Design the bearing for the crank end of a winch's drive shaft. The shaft's journal is 12.85 mm and turns slowly by hand. The bearing sits in a 21 mm reamed hole in a 3 mm steel wall, and goes in from the inside.

With the wall's inner face as datum, the pinion's end face runs 2.6 mm inside it and pushes outward against the bearing. A sheet lever swings close to the wall on the inside and comes within 13.4 mm of the shaft's axis. Outside, the crank arm seats at 14 mm.

Radial load is about 0.74 kN while winding at rated pull, and 2.5 kN if the crank is forced. Nobody will oil it, and it gets rained on. 60,000 a year.

With slow turning and no one to oil it, a sintered steel bush filled with oil fits the job. It is pressed from powder and sized, so its shape has straight walls and no undercuts.

The bore is 13 mm, 0.15 mm over the journal; pressing in takes up part of that. The seat is 21.04 mm, a 0.04 mm press fit. The flange lies inside the wall, so the pinion's thrust seats the bush instead of pushing it out. It is 2.5 mm thick, leaving 0.1 mm to the pinion, and 24 mm across, which keeps 1.4 mm from the lever.

The body reaches 6.5 mm outward from the wall's inner face, for 9 mm of bearing length. On 13 × 9 mm the rated load is 6 MPa and the forced one about 21 MPa. A bevelled nose leads it into the hole.

The model, in CadQuery:

```python
"""Bush. Stock is what sizing takes off its bore and seat."""

import cadquery as cq

BUSH_BORE = 13
BUSH_D, BUSH_PRESS, BUSH_L, BUSH_FLANGE, BUSH_FLANGE_H = 21, 0.04, 6.5, 24, 2.5  # the flange lies inside the wall and takes the end thrust
BUSH_NOSE = 1.5
bore_d = BUSH_BORE
stock = 0

bore, seat, flange = bore_d / 2 - stock, (BUSH_D + BUSH_PRESS) / 2 + stock, BUSH_FLANGE / 2
result = (
    cq.Workplane("XZ")
    .polyline([
        (bore, -BUSH_L),
        (seat - 0.2 - BUSH_NOSE, -BUSH_L),
        (seat - 0.2, BUSH_NOSE - BUSH_L),
        (seat, BUSH_NOSE - BUSH_L),
        (seat, 0),
        (flange, 0),
        (flange, BUSH_FLANGE_H - 0.4),
        (flange - 0.2, BUSH_FLANGE_H - 0.4),
        (flange - 0.6, BUSH_FLANGE_H),
        (bore, BUSH_FLANGE_H),
    ])
    .close()
    .revolve(360, (0, 0, 0), (0, 1, 0))
)
```
